To keep a valve at its setting, an operator's gloved fingers run this ring up an M36 × 1.5 neck and jam it under a flat washer, 49.5 mm across, which bears on the knob above. Run right down, it rests on a shoulder about 41 mm across; with the valve just shut the washer's underside is 9 mm above that shoulder, and at least 1 mm must stay free there for the knob to load the seat. The knob is 53.4 mm across its grip, the air carries acid fumes, and 5,000 rings are needed a year.

Of the 9 mm between shoulder and washer I use 7.5 mm, which leaves the knob 1.5 mm to load the seat and gives the thread five turns.

The ring is 55.5 mm across, a little more than the knob, so fingers find it under the knob's edge. Sixty fine ribs stand 0.45 mm proud for wet gloves. The top is a flat face wider than the washer, so the jam load spreads.

It is PVDF for the fumes, moulded, with the thread on a core that unscrews. A solid ring would be almost 10 mm thick and would sink as it cooled, so it is cored from below to walls and roof of about 3 mm. The rim has 1° of draft, and the ribs lean with it.

The model, in build123d:

```python
"""Lock ring."""

from math import radians, tan
from build123d import *

DRAFT, GRIP_DRAFT = 0.75, 1
SLOPE, GRIP_SLOPE = tan(radians(DRAFT)), tan(radians(GRIP_DRAFT))
WALL = 3
UP = (Align.CENTER, Align.CENTER, Align.MIN)
RING_THREAD = 36
GRIP_RIBS, GRIP_R, GRIP_PROUD = 60, 0.9, 0.45
RING_D, RING_H = 55.5, 7.5


def grip_ribs(diameter, height):
    """Fine round ribs that lean with a drafted rim."""
    with PolarLocations(diameter / 2 + GRIP_PROUD - GRIP_R, GRIP_RIBS), Locations((0, 0, -1)):
        Cone(GRIP_R, GRIP_R - height * SLOPE / 3, height + 1, rotation=(0, -GRIP_DRAFT, 180), align=UP)
    split(bisect_by=Plane.XY)


with BuildPart() as ring:
    Cone(RING_D / 2, RING_D / 2 - RING_H * GRIP_SLOPE, RING_H, align=UP)
    fillet(ring.edges().sort_by(Axis.Z)[-1], 0.5)
    grip_ribs(RING_D, RING_H - 0.6)
    with BuildSketch(Plane.XZ):  # cored from below
        inner, outer = RING_THREAD / 2 + WALL, RING_D / 2 - WALL
        Polygon((inner - 0.2, 0), (outer + 0.2, 0), (outer, RING_H - WALL), (inner, RING_H - WALL), align=None)
    revolve(axis=Axis.Z, mode=Mode.SUBTRACT)
    fillet(ring.edges(Select.LAST).group_by(Axis.Z)[-1], 1)
    Hole(RING_THREAD / 2)

result = ring.part
```
